This is the fixed half of the fold in a drone's arm, 12,000 a year. x runs outward along the arm's axis, y sideways, z up; x = 0 is the pivot's station.

- Inner tube: 35 mm square, corner radius 12, ending at x = -12. M3 nuts sit in all four sides at x = -53 and -24.
- Pivot: vertical M5 bolt at y = +30. The moving knuckle is 36.3 mm high there, and a 34 mm cylinder round the axis from x = -3 outward. It swings toward +y.
- Lock sleeve: thread 44 x 6 mm from x = 11 to 34.5, then a cone from 41.4 mm at x = 38 to 40 mm at x = 48. Knuckle and hinge each carry half of both.
- Stowage clip: vertical M3 pivot at (-3, -30), fork 22 mm inside, arm 12 mm wide. It turns 144 degrees from lying along the inner arm and needs a stop there.
- Three leads pass through the middle.

Rotor thrust is 130 N upward at x = 374. Expect sun, spray and grit.

Thrust bends the joint with 130 x 374 = 49 N m. The shape is far too busy to machine 12,000 times a year, so it is moulded in PA6-GF30, parted along the arm, with slides for the socket and the ears.

The socket takes 53 mm of tube on four parallel lands, 0.15 mm clear a side; only the faces between them are drafted. Eight screws hold it.

Because the knuckle swings toward +y, my half of the thread and cone is a half-round nose on the -y side. It is also the stop when the arm opens. The nose is 3.5 mm thick. If it carried all the bending alone it would see 49,000 / 1,820 = 27 MPa. A 1 mm fillet eases its root, which is still the place to test.

Two ears with shallow pockets hold the pivot bolt; their draft thins them from 4.3 mm at the arm's axis to 4.0 mm at the bolt. A lug on the other side carries the clip, with a shoulder that stops it at 144 degrees. A round way through the flange passes the leads.

CAD program (FreeCAD, mm):

```python
"""Hinge body."""

import math
import FreeCAD as App
import Part
from FreeCAD import Vector

DRAFT = 1
RIB_DRAFT = 0.6
CLEAR = {3: 3.4, 4: 4.5, 5: 5.1}
THREAD_DEPTH = 0.2
THREAD_CREST = 0.3
INNER_W = 35
INNER_CORNER = 12
INNER_TO = 316
SOCKET_PLAY = 0.3
FOLD_R = 328
FOLD_Y = 30
HINGE_FROM, HINGE_W, FLANGE_FROM, FLANGE_TO = -65, 41, -6, -3
HINGE_SCREW_XS = (-53, -24)
EAR_IN, EAR_OUT, EAR_END = 18, 22.3, 7
KNUCKLE_D = 34
LOCK_D = 44
LOCK_PITCH = 6
LOCK_FROM = 11
LOCK_TO = 38
LOCK_TAKE_UP = 3.5  # travel that the sleeve has left when its cone seats
NOSE_END, NOSE_D, NOSE_TIP_D, NOSE_ROOT = 48, 41.4, 40, 1
CLIP_X, CLIP_Y = -3, -30  # the clip's pivot; its stop stays behind the lock sleeve's take-up
CLIP_T = 12
CLIP_LUG = 11
CLIP_ANGLE = 144
CLIP_STOP = 8

UPRIGHT = App.Placement()
ALONG_X = App.Placement(Vector(0, 0, 0), App.Rotation(Vector(1, 1, 1), 120))  # sketch (y, z), height x
ALONG_Y = App.Placement(Vector(0, 0, 0), App.Rotation(Vector(1, 1, 1), 240))  # sketch (z, x), height y
SIDES = (1, -1)


def sin(angle):
    return math.sin(math.radians(angle))


def cos(angle):
    return math.cos(math.radians(angle))


def tan(angle):
    return math.tan(math.radians(angle))


def turn(points, angle, about=(0, 0)):
    """Plane points turned about the origin, then set down at about."""
    return [(about[0] + x * cos(angle) - y * sin(angle), about[1] + x * sin(angle) + y * cos(angle)) for x, y in points]


def rect(x0, x1, y0, y1):
    return [(x0, y0), (x1, y0), (x1, y1), (x0, y1)]


def square(width, height=None):
    return rect(-width / 2, width / 2, -(height or width) / 2, (height or width) / 2)


def both_sides(half):
    """A closed outline from its half at +y."""
    return [*half, *((x, -y) for x, y in reversed(half) if y)]


def inset(points, by):
    """A polygon with every side moved inward."""
    corners = [Vector(x, y, 0) for x, y in points]
    following = corners[1:] + corners[:1]
    sides = [(b - a).normalize() for a, b in zip(corners, following)]
    sense = math.copysign(1, sum(a.cross(b).z for a, b in zip(corners, following)))
    normals = [Vector(-s.y, s.x, 0) * sense for s in sides]
    moved = [c + (normals[k - 1] + normals[k]) * (by / (1 + normals[k - 1].dot(normals[k]))) for k, c in enumerate(corners)]
    return [(p.x, p.y) for p in moved]


def polygon(corners):
    return Part.makePolygon(corners + corners[:1])


def sketch(points, z=0, radius=0):
    """The wire of a polygon with rounded corners, at the height z."""
    corners = [Vector(x, y, z) for x, y in points]
    if not radius:
        return polygon(corners)
    arcs = []
    for before, corner, after in zip(corners[-1:] + corners[:-1], corners, corners[1:] + corners[:1]):
        a = (before - corner).normalize()
        b = (after - corner).normalize()
        middle = (a + b).normalize()
        angle = a.getAngle(b) / 2
        reach = radius / math.tan(angle)
        arcs.append(Part.Arc(corner + a * reach, corner + middle * (radius / math.sin(angle) - radius), corner + b * reach))
    edges = []
    for arc, following in zip(arcs, arcs[1:] + arcs[:1]):
        edges += [arc.toShape(), Part.LineSegment(arc.EndPoint, following.StartPoint).toShape()]
    return Part.Wire(edges)


def skin(sections):
    """A ruled loft whose flat sides are true planes."""
    faces = []
    for side in Part.makeLoft(sections, True, True).Faces:
        if isinstance(side.Surface, Part.BSplineSurface) and side.findPlane():
            side = Part.Face(polygon([v.Point for v in side.OuterWire.OrderedVertexes]))
        faces.append(side)
    return Part.Solid(Part.Shell(faces))


def prism(points, z0, z1, draft=0, radius=0, plane=UPRIGHT):
    """An extrusion that narrows by its draft from z0 to z1."""
    if draft:
        lean = abs(z1 - z0) * tan(draft)
        solid = skin([sketch(points, z0, radius), sketch(inset(points, lean), z1, radius and radius - lean)])
    else:
        solid = Part.Face(sketch(points, z0, radius)).extrude(Vector(0, 0, z1 - z0))
    return solid.transformed(plane.toMatrix())


def peg(d, z0, z1, at=(0, 0), draft=0, plane=UPRIGHT):
    """A round extrusion that narrows by its draft from z0 to z1."""
    foot = Vector(at[0], at[1], z0)
    direction = Vector(0, 0, math.copysign(1, z1 - z0))
    length = abs(z1 - z0)
    if draft:
        solid = Part.makeCone(d / 2, d / 2 - length * tan(draft), length, foot, direction)
    else:
        solid = Part.makeCylinder(d / 2, length, foot, direction)
    return solid.transformed(plane.toMatrix())


def pegs(d, z0, z1, places, draft=0, plane=UPRIGHT):
    return [peg(d, z0, z1, at, draft, plane) for at in places]


def spin(profile, plane=UPRIGHT):
    """Revolves (radius, height) points about a plane's normal."""
    face = Part.Face(polygon([Vector(r, 0, h) for r, h in profile]))
    return face.revolve(Vector(0, 0, 0), Vector(0, 0, 1), 360).transformed(plane.toMatrix())


def helix_grooves(floor, mouth, width, pitch, start, length):
    """One groove a turn along z, with 30 degree flanks; it is width wide at the radius floor, and passes +x at the height start."""
    first, flare = start - pitch, width / 2 + abs(mouth - floor) * tan(30)
    section = polygon([Vector(floor, 0, -width / 2), Vector(mouth, 0, -flare), Vector(mouth, 0, flare), Vector(floor, 0, width / 2)])
    groove = Part.makeHelix(pitch, pitch, floor).makePipeShell([section], True, True)
    return [groove.translated(Vector(0, 0, first + pitch * k)) for k in range(math.ceil(length / pitch) + 2)]


def thread_root(d, pitch):
    return d / 2 - THREAD_DEPTH * pitch


def threaded_ring(d, pitch, start, end):
    """A coarse outside thread along z."""
    root = thread_root(d, pitch)
    ring = spin([(root - 1.5, start), (d / 2, start), (d / 2, end - 1.5), (root - 0.3, end), (root - 1.5, end)])
    for groove in helix_grooves(root, d / 2 + 0.3, pitch * (1 - THREAD_CREST - 2 * THREAD_DEPTH * tan(30)), pitch, start - pitch / 2, end - start):
        ring = ring.cut(groove)
    return ring


def socket_core(floor, mouth):
    """The room for an inner tube along x: drafted, with four parallel lands that hold the tube."""
    size = INNER_W + SOCKET_PLAY
    core = prism(square(size + 0.2), floor, mouth, -RIB_DRAFT, INNER_CORNER, ALONG_X)
    core = core.cut([prism(turn(both_sides([(size / 2, 2.5), (size / 2 + 2, 5)]), 90 * k), floor, mouth, plane=ALONG_X) for k in range(4)])
    return core.fuse(prism(square(size + 2.8), mouth, mouth - math.copysign(1.6, mouth - floor), 45, INNER_CORNER + 1.4, ALONG_X))


def hinge_core():
    """The tube's socket and the cable way behind it."""
    floor = INNER_TO - FOLD_R
    core = socket_core(floor, HINGE_FROM)
    core = core.fuse(prism(square(INNER_W - 2), floor, FLANGE_FROM, DRAFT, INNER_CORNER - 1, ALONG_X))
    return core.fuse(peg(30, FLANGE_FROM, FLANGE_TO + 0.5, draft=DRAFT, plane=ALONG_X))


def lock_half(start):
    """The half at -y of the lock thread and its cone, on the hinge body's nose."""
    nose = spin([(KNUCKLE_D / 2 - 0.5, start), (NOSE_D / 2, start + 0.6), (NOSE_D / 2, LOCK_TO), (NOSE_TIP_D / 2, NOSE_END), (KNUCKLE_D / 2 - 0.5, NOSE_END + 0.6)], ALONG_X)
    ring = threaded_ring(LOCK_D, LOCK_PITCH, LOCK_FROM, LOCK_TO - LOCK_TAKE_UP).transformed(ALONG_X.toMatrix())
    return nose.fuse(ring).common(Part.makeBox(100, 50, 100, Vector(-20, -50, -50)))


HINGE_PAD = HINGE_W / 2 + 1.7
HINGE_HOLES = [((0, FOLD_Y), CLEAR[5]), ((CLIP_X, CLIP_Y), 3.2), *(((x, 0), CLEAR[3]) for x in HINGE_SCREW_XS)]

half, lean = HINGE_W / 2, 0.3
hinge = prism(square(HINGE_W), HINGE_FROM, FLANGE_TO - 2 * lean, radius=INNER_CORNER + 3, plane=ALONG_X)
hinge = hinge.fuse(prism(square(HINGE_W + 1.6), HINGE_FROM, HINGE_FROM + 3, radius=INNER_CORNER + 3.8, plane=ALONG_X))
hinge = hinge.fuse(prism(both_sides([(FLANGE_FROM - lean, 0), (FLANGE_FROM, half - 1.5), (FLANGE_TO - lean, half - 1.5), (FLANGE_TO, 0)]), -EAR_IN - 1, EAR_IN + 1))
hinge = hinge.fuse(lock_half(FLANGE_TO - 1.5))
ear = prism([(EAR_END - 0.4, 1 - half), (EAR_END, 0), (EAR_END - 0.6, FOLD_Y + 8), (-6, FOLD_Y + 8), (-18.5, FOLD_Y - 3), (-19, 0), (-9, -8), (-8.5, 1 - half)], -EAR_OUT, EAR_OUT, radius=3)
gap = [(y, EAR_IN + abs(y) * tan(RIB_DRAFT)) for y in (40, 0, -40)]
hinge = hinge.fuse(ear.cut(prism(both_sides(gap), -30, 30, plane=ALONG_X)))
for s in SIDES:  # fans of pockets in the ears, and pads for the screws
    fan = [turn([(7.5, -1), (16, -3), (16, 3), (7.5, 1)], a, (0, FOLD_Y)) for a in (200, 232, 264)]
    hinge = hinge.cut([prism(c, s * EAR_OUT, s * (EAR_OUT - 2), 3) for c in (*fan, rect(1, 4.5, -16, 11), rect(-5.5, -1, -16, 11), rect(-16.5, -7.5, 1, 12))])
    hinge = hinge.fuse(pegs(9, s * (half - 1), s * HINGE_PAD, [(x, 0) for x in HINGE_SCREW_XS], 10))
    hinge = hinge.fuse(peg(15, s * (half - 1), s * HINGE_PAD, (sum(HINGE_SCREW_XS) / 2, 0), 10))
    hinge = hinge.fuse(pegs(9, s * (half - 1), s * HINGE_PAD, [(0, x) for x in HINGE_SCREW_XS], plane=ALONG_Y))

# Lug for the stowage clip
lug = prism(rect(-4.4, 4.4, CLIP_Y - 4.4, 0), -15, 15, radius=4.2)
lug = lug.common(prism(square(2 * CLIP_LUG + 0.24, 8.6), -14, CLIP_Y - 5, RIB_DRAFT, plane=ALONG_Y))
hinge = hinge.fuse(lug.translated(Vector(CLIP_X, 0, 0)))
toe, heel = turn([(CLIP_STOP, CLIP_T / 2), (0, CLIP_T / 2)], 180 + CLIP_ANGLE, (CLIP_X, CLIP_Y))  # the shoulder that stops the clip square to the neighbouring arm, which it holds when that one is folded
shoulder = prism([heel, toe, (toe[0] + 0.2, toe[1] + 2.5), (toe[0] + 0.4, -14), (heel[0], -14)], -15, 15)
hinge = hinge.fuse(shoulder.common(prism(square(2 * CLIP_LUG - 1, 30), -14, CLIP_Y - 5, RIB_DRAFT, plane=ALONG_Y)))
hinge = hinge.cut([prism(rect(z - 1.8, z + 1.8, CLIP_X - 6, LOCK_FROM), CLIP_Y - 5, -half - 0.5, DRAFT, plane=ALONG_Y) for z in (4.2, -4.2)])

nest = peg(KNUCKLE_D + 0.4, FLANGE_TO, NOSE_END + 1, plane=ALONG_X)
hinge = hinge.cut(nest.makeFillet(NOSE_ROOT, [e for e in nest.Edges if e.CenterOfMass.x < FLANGE_TO + 0.1]))
hinge = hinge.cut(hinge_core())
hinge = hinge.cut([peg(d, -EAR_OUT, EAR_OUT, at) for at, d in HINGE_HOLES])
hinge = hinge.cut(pegs(CLEAR[3], -HINGE_PAD, HINGE_PAD, [(0, x) for x in HINGE_SCREW_XS], plane=ALONG_Y))

result = hinge.removeSplitter()
Part.show(result)
```
